A robotic mower's outer shell must shift when it bumps into something, and then find its way back. Four elastic supports carry it above the sealed housing.

Interfaces, with heights from the housing's top face:
1. The housing is 3 mm thick there. It has an 18 mm hole with a flat 7.5 mm from the axis, and at least 10 mm free below.
2. The shell is screwed to a nylon boss, 25 mm across, whose underside is at +41 mm. A stem under it, 8.8 mm thick tapering to 8.4, reaches 14 mm down. Notches on the boss must stay parallel to the hole's flat.

Duty: 7 N of weight on each support. The top shifts 8 mm either way in a light bump and 14 mm backward in a hard one. The shell also turns up to 1.5° either way about a pivot 332 mm behind the front supports, which stand 135 mm off the centre line. That adds up to 8.7 mm sideways and 3.5 mm lengthwise at their tops, so the worst shift is 19.6 mm. Lifting loads go elsewhere.

The hole leads into the electronics, so it must stay tight to IP66. The part stands outdoors for years. Make 120,000 a year.

One piece of rubber can be spring, support and seal. EPDM stands weather and ozone, and compression moulding it directly onto the nylon boss, over a bonding agent, joins the two in one step.

The column is 41 mm high and waisted to 17 mm, so that it bends there first. It is hollow from below up to the stem, which leaves a wall near 4 mm and makes it soft sideways. Over the 24 mm of hollow length above the housing, the worst shift of 19.6 mm stretches it to 31.0 mm, or 29% on average. Bending adds to that near the ends, but EPDM breaks only at some 300%. The centring force remains to be tested.

A 3 mm web closes the hollow under the stem, so no water gets through the middle. Round the outside, a 19 mm neck is squeezed into the 18 mm hole, between a 26 mm collar above and a tapered barb below. A flat on the neck fits the hole's flat and sets the angle of the boss's notches.

CAD program (build123d, mm):

```python
"""Rocking foot: z runs up from the underside of the nylon boss, so the housing's top face is at z = -41."""

from build123d import *

FEET_TOP = 222
LEDGE_Z = 178
COVER_WALL = 3
FOOT_NECK_D = 18
FOOT_FLAT = 7.5
FOOT_SEAT = FEET_TOP - 3
FOOT_STEM = [(4.4, 0), (4.2, -14), (0, -14)]


def block(x0, x1, y0, y1, z0, z1):
    return Solid.make_box(x1 - x0, y1 - y0, z1 - z0, Plane((x0, y0, z0)))


ledge, neck = LEDGE_Z - FOOT_SEAT, FOOT_NECK_D / 2
grommet = [(5.5, -8), (neck - 0.5, -8), (neck + 2.5, -4), (neck + 2.5, -COVER_WALL), (neck + 0.5, -COVER_WALL), (neck + 0.5, 0), (13, 0), (13, 3), (9.5, 9), (8.5, 18), (9, 27)]
with BuildPart() as foot:
    with BuildSketch(Plane.XZ):
        Polygon(*((r, ledge + z) for r, z in grommet), (10.5, 0), *FOOT_STEM, (0, -17), (4.5, -17), align=None)
    revolve(axis=Axis.Z)
    add(block(FOOT_FLAT + 0.5, 15, -15, 15, ledge - COVER_WALL, ledge), mode=Mode.SUBTRACT)  # the flat that sets the notches of the boss

result = foot.part
```
